Each axle of a small warehouse vehicle rocks by 2 degrees either way on a fixed steel pin. Something must keep the axle from sliding off the pin's free end.

What it meets, measured from the pin's axis and its end face:
- the pin, 30 mm in diameter, with an M10 thread in the middle of its end;
- a loose shim ring, 30 to 42 mm in diameter, whose outer face is flush with the pin's end; behind it lies the axle's flanged bush, also 42 mm across.

Along the pin, the axle pushes outward with up to 1.2 kN at full motor torque. A camera on the same axle begins 26 mm below the pin's axis. The shim must be easy to change, because it sets the play. The halls are dry and dusty. 300 are needed a year.

A plain disc, clamped to the pin's end by one M10 bolt, is enough. It seats on the pin itself and overhangs the shim, so the bolt can be fully tightened without pinching the bush, and the play stays as the shim sets it.

The diameter is 44 mm: it covers the 42 mm shim with 1 mm to spare all round, and stays 4 mm clear of the camera. The thickness is 6 mm. With 1.2 kN on the overhanging rim, at a mean radius of 18 mm, bending at the pin's edge is about 6 MPa, so the thickness serves a firm seat for the bolt more than strength.

It is turned from C45 bar, with an 11 mm hole, and all its edges are chamfered by 0.5. Blackening is protection enough in a dry hall. One bolt frees it when the shim is changed.

The model, in OpenSCAD:

```openscad
// Pivot cap.

$fn = 96;

PIVOT_COLLAR_D = 44;
PIVOT_CAP_T = 6;
LEAD_IN = 0.5;

bore = 11;  // M10 clearance
outside = PIVOT_COLLAR_D;
length = PIVOT_CAP_T;
lead = LEAD_IN;

// The half section (r, z) of a ring, with a lead-in chamfer on each corner.
module section(bore, outside, length, lead) {
    ri = bore / 2;
    ro = outside / 2;
    polygon([
        [ri + lead, 0], [ro - lead, 0],
        [ro, lead], [ro, length - lead],
        [ro - lead, length], [ri + lead, length],
        [ri, length - lead], [ri, lead]
    ]);
}

rotate_extrude()
    section(bore, outside, length, lead);
```
